Design the lid over the belt drives in the upper arm of a welding robot. It keeps grit and spatter out and comes off for every belt change.

Datum: the shoulder axis in the plane of the lid's rim; x, z in mm.

- The arm's rim has a bowed outline: radius 57 about the shoulder and 52 about the elbow axis at (0, 250), joined by arcs of 280 (back, hollow side forward) and 160 (front, hollow side forward too).
- M4 threads in the arm: (0, −48.5), (22, 48), (22, 198), (0, 293.5), (−76, 193), (−76.5, 53).
- A 1 mm rubber gasket lies between; it should be squeezed to 0.8.
- Pulleys turn under the lid and stand up to 14 above the rim. They are up to 35 across, about (0, 0), (−51, 86), (−25, 139) and (0, 250).
- Load: knocks and hot spatter only.
- 300 a year; tooling at most 2,000 dollars.

Hot spatter speaks against plastic, and the tooling money against a die. A deep, curved shell at this volume is therefore sand cast in A356, then faced on the rim and drilled.

The wall is 3.5 mm. A rounded shoulder rises to 16 mm, and a flat panel inset from it to 21 mm. Under the panel that leaves 17.5 mm inside for pulleys that stand 14 mm high, while the edge stays low. The sides lean by 2° so that the pattern draws.

The screws sit in scallops with a floor 5 mm thick, so they stay short and their heads lie within the outline. Each scallop flares outward, open to a key and easy to mould.

Round each hole a 7 mm land stands 0.8 mm proud of the rim. The screws clamp metal on metal there, and the gasket is squeezed by a fifth however hard a fitter pulls.

CAD program (CadQuery, mm):

```python
"""Right arm cover. It lies with its rim on z = 0 and rises along +z, away from the arm: x is the brief's x, and y the brief's z."""

import math
import cadquery as cq

UPPER_ARM = 250
J2_AT, J3_AT = (0, 0), (0, UPPER_ARM)
COVER_WALL = 3.5
GASKET_GAP = 0.8
LAND_D = 7
LOBE2_R, LOBE3_R, BACK_R, BELLY_R = 57, 52, 280, 160
ARM_COVER = (16, 9, 15, 5)  # height, edge radius, inset and height of the panel
ARM_COVER_AT = [(0, -48.5), (22, 48), (22, 198), (0, 293.5), (-76, 193), (-76.5, 53)]
SCALLOP_D = 10
SCALLOP_FLOOR = 5
SCALLOP_TOP = 22
SCALLOP_FLARE = 22
SCALLOP_SPREAD = 1.5
CLEAR = {2.5: 2.9, 3: 3.4, 4: 4.5, 5: 5.5, 6: 6.6}


def polar(r, angle, about=(0, 0)):
    return about[0] + r * math.cos(math.radians(angle)), about[1] + r * math.sin(math.radians(angle))


def bearing_to(p, q):
    return math.degrees(math.atan2(q[1] - p[1], q[0] - p[0]))


def arc_centre(r2, r3):
    """The point that lies r2 from J2 and r3 from J3, ahead of the upper arm."""
    z = (r2 ** 2 - r3 ** 2 + UPPER_ARM ** 2) / (2 * UPPER_ARM)
    return math.sqrt(r2 ** 2 - z ** 2), z


BACK_AT, BELLY_AT = arc_centre(BACK_R - LOBE2_R, BACK_R - LOBE3_R), arc_centre(BELLY_R + LOBE2_R, BELLY_R + LOBE3_R)
ARM_COVER_OUT = [270, bearing_to(ARM_COVER_AT[1], BELLY_AT), bearing_to(ARM_COVER_AT[2], BELLY_AT),
                 90, bearing_to(BACK_AT, ARM_COVER_AT[4]), bearing_to(BACK_AT, ARM_COVER_AT[5])]


def bow(level, inset=0):
    """The outline of the arm's rim, which the lid follows."""
    back2, back3 = (polar(BACK_R - inset, bearing_to(BACK_AT, j), BACK_AT) for j in (J2_AT, J3_AT))
    belly2, belly3 = (polar(BELLY_R + inset, bearing_to(BELLY_AT, j), BELLY_AT) for j in (J2_AT, J3_AT))
    return (
        cq.Workplane("XY", origin=(0, 0, level))
        .moveTo(*back2)
        .threePointArc(polar(LOBE2_R - inset, -60), belly2)
        .threePointArc(polar(BELLY_R + inset, 180, BELLY_AT), belly3)
        .threePointArc(polar(LOBE3_R - inset, 60, J3_AT), back3)
        .threePointArc(polar(BACK_R - inset, 180, BACK_AT), back2)
        .close()
    )


def scallop(level, at, out, grow=0):
    """The notch for a screw head, which flares toward the cover's edge."""
    r = SCALLOP_D / 2 + grow
    left, right = polar(r, out + 90 + SCALLOP_FLARE, at), polar(r, out - 90 - SCALLOP_FLARE, at)
    return (
        cq.Workplane("XY", origin=(0, 0, level))
        .moveTo(*left)
        .threePointArc(polar(r, out + 180, at), right)
        .lineTo(*polar(20 + grow, out - SCALLOP_FLARE, right))
        .lineTo(*polar(20 + grow, out + SCALLOP_FLARE, left))
        .close()
        .val()
    )


def cover_skin():
    """A cover's outside, with its screws sunk in scallops."""
    body = lid(0)
    for at, out in zip(ARM_COVER_AT, ARM_COVER_OUT):
        body = body.cut(cq.Solid.makeLoft(
            [scallop(SCALLOP_FLOOR, at, out), scallop(SCALLOP_TOP, at, out, SCALLOP_SPREAD)], True))
    return body


def cover_room():
    body = lid(COVER_WALL)
    for at, out in zip(ARM_COVER_AT, ARM_COVER_OUT):
        body = body.cut(cq.Solid.makeLoft(
            [scallop(-1, at, out, COVER_WALL - 0.3),
             scallop(SCALLOP_TOP, at, out, COVER_WALL + SCALLOP_SPREAD)], True))
    return body


def lid(wall):
    """A rounded shoulder with a raised flat panel; with wall, the room inside it."""
    high, r, inset, panel = ARM_COVER
    shoulder = bow(0, wall).extrude(high - wall, taper=2).edges(">Z").fillet(r - wall)
    body = shoulder.union(bow(high - wall, inset + wall / 3).extrude(panel, taper=52))
    foot = body.faces("|Z").faces(">Z[-2]").val().innerWires()[0].Edges()
    return body.newObject(foot + body.edges(">Z").vals()).fillet(3)


screws = cq.Workplane("XY", origin=(0, 0, -GASKET_GAP)).pushPoints(ARM_COVER_AT)
lands = screws.circle(LAND_D / 2).extrude(GASKET_GAP)
holes = (
    cq.Workplane("XY", origin=(0, 0, -GASKET_GAP - 0.5))
    .pushPoints(ARM_COVER_AT)
    .circle(CLEAR[4] / 2)
    .extrude(GASKET_GAP + SCALLOP_FLOOR + 1)
)

result = cover_skin().cut(cover_room()).union(lands).cut(holes)
```
